- Job: the cylinder wall of an upright hydraulic jack. A ram moves 335 mm inside it.
- Datum: the top face of the jack's steel base. The tube starts in a recess 8 mm below it and ends in a cap 337 mm above. Both seats are bored to suit the tube.
- A bronze guide ring, 35.85 mm in diameter, slides in the bore.
- Oil pressure: 185 bar at most.
- Around it stands an oil reservoir with a 60 mm bore.
- Oil ports of 4 mm open in the floor of the reservoir's seat, 2 mm below the datum and 27.5 mm from the axis. The joint at the tube's foot must keep at least 1 mm clear of them.
- No leakage is allowed at either end.
- 1,500 a year.

The guide ring sets the bore at 36 mm, which gives 0.15 mm of running play. The wall is a balance between pressure and the ports outside.

With 3 mm of wall, the stress at the bore is 18.5 × (21² + 18²) / (21² − 18²) = 121 MPa, a third of the yield of S355. The outside is then 42 mm. A 3 mm weld fillet at the foot reaches a radius of 24 mm, and the ports begin at 25.5 mm, so 1.5 mm stays clear. A wall of 5 mm would run the same fillet 0.5 mm into the ports.

The piece is a plain length of steel tube, 345 mm long, sawn square and honed inside for the guide ring. It has no holes, threads or steps: oil enters from the base below, and the ends are welded into their seats.

CAD program (CadQuery, mm):

```python
"""Pressure tube, upright along z. z = 0 is the underside of the jack's base; the datum, its top face, is at z = 25."""

import cadquery as cq

LOW = 80
HIGH = 750
BASE_T = 25
TUBE_D = 42
TUBE_T = 3
WELL = 8
SUMP = 19
STROKE = (HIGH - LOW) / 2
COLLAR_H = 28
COLLAR_Z = BASE_T - SUMP + 1
GLAND_Z = COLLAR_Z + COLLAR_H + STROKE
CAP_Z = GLAND_Z - 28
CAP_SEAT = 20
outside = TUBE_D
bore = TUBE_D - 2 * TUBE_T
start = BASE_T - WELL
end = CAP_Z + CAP_SEAT

result = (
    cq.Workplane("XY")
    .workplane(offset=start)
    .circle(outside / 2)
    .circle(bore / 2)
    .extrude(end - start)
)
```
